The rear bay of a laser machine's bed needs a floor. It carries the laser source and lets cooling air in from below. Volume: 150 a year.

Datum: the bed's centre, x across, y to the rear, on top of the lower tubes.

- Lengthwise tubes lie under x = ±630 to ±750, cross tubes under y = -60 to 60, 725 to 845 and from 1510.
- M5 threads in the lengthwise tubes: x = ±670 at y = 150, 790 and 1430.
- Posts are welded onto the tubes beyond x = ±648, up to y = 50 and from y = 1530. Panel flanges begin at x = ±726.
- Laser source: 12.5 kg, four M5 screws from above at x = -550 and -270, y = 93 and 367. No access from below.
- Air: 185 m³/h, in openings no wider than 12 mm.
- Glass dust, some damp.

This is a flat sheet with holes, so it is laser cut and needs no bend. It measures 1,400 x 1,476 x 2.5 mm and stays clear of the panel flanges. Six M5 screws hold it.

Each corner has a notch, 60 mm across and 8 mm lengthwise. A plain corner would end 2 mm short of the post, but the welds at the posts' feet reach about 5 mm over the tubes, so it would ride up on them. The notch leaves 10 mm to the post, and the tube beneath still closes the opening.

The air comes in through 24 slots of 120 x 8 mm, all between y = 312 and 488, where no tube lies beneath. They open 227 cm², so 185 m³/h passes at 2.3 m/s. Eight millimetres keeps fingers out.

The laser's screws can't be held from below, so four holes of 6.4 mm take pressed-in nuts. The sheet's 2.5 mm suits them.

I choose galvanised steel because the floor is hidden: it resists damp without paint. The sheet is too big to tumble, so its edges are brushed by 0.25 mm.

The part in CadQuery (millimetres):

```python
"""Rear floor. Z counts from the ground, so the brief's datum lies at z = 210."""

import cadquery as cq

CLEARANCE = {3: 3.4, 4: 4.5, 5: 5.5, 6: 6.6, 8: 9, 10: 11}
BRUSHED = 0.25  # by which the cut edges of a sheet are broken that is too big to tumble
CLINCH_SHANK = {4: 5.4, 5: 6.4}
EAR = 14  # by which a cased unit is screwed down
BAND, BAND_Z = (120, 60, 5), 180  # tubes: width, height, wall
DECK_Z = BAND_Z + BAND[1] / 2
FLOOR_T, FLOOR_X, FLOOR_Y = 2.5, 700, (52, 1528)
FLOOR_NOTCH = (60, 8)  # in each corner, clears the welds at the posts' feet
FLOOR_Z = DECK_Z + FLOOR_T
VENT = (120, 8)
SOURCE = (260, 340, 115)
SOURCE_AT = (-410, 230, FLOOR_Z)

width, depth = 2 * FLOOR_X, FLOOR_Y[1] - FLOOR_Y[0]
middle = sum(FLOOR_Y) / 2

floor = (
    cq.Workplane("XY", origin=(0, middle, DECK_Z))
    .rect(width, depth)
    .extrude(FLOOR_T)
    .faces(">Z").workplane(origin=(0, middle, FLOOR_Z))
    .rarray(width, depth, 2, 2)
    .rect(2 * FLOOR_NOTCH[0], 2 * FLOOR_NOTCH[1])
    .cutThruAll()
    .faces(">Z").workplane(origin=(0, 400, FLOOR_Z))
    .rarray(160, 24, 3, 8)
    .slot2D(*VENT)
    .cutThruAll()
)

# The cut edges are broken on both faces, but for the round holes.
floor = floor.faces("|Z").edges().chamfer(BRUSHED)

# Clearance holes for the floor's screws
floor = (
    floor.faces(">Z").workplane(origin=(0, 790, FLOOR_Z))
    .rarray(2 * 670, 640, 2, 3)
    .hole(CLEARANCE[5])
)

# Holes for the nuts that take the source's screws; the source stands turned by 90 degrees
floor = (
    floor.faces(">Z").workplane(origin=SOURCE_AT)
    .rarray(2 * 140, SOURCE[0] + EAR, 2, 2)
    .hole(CLINCH_SHANK[5])
)

result = floor
```
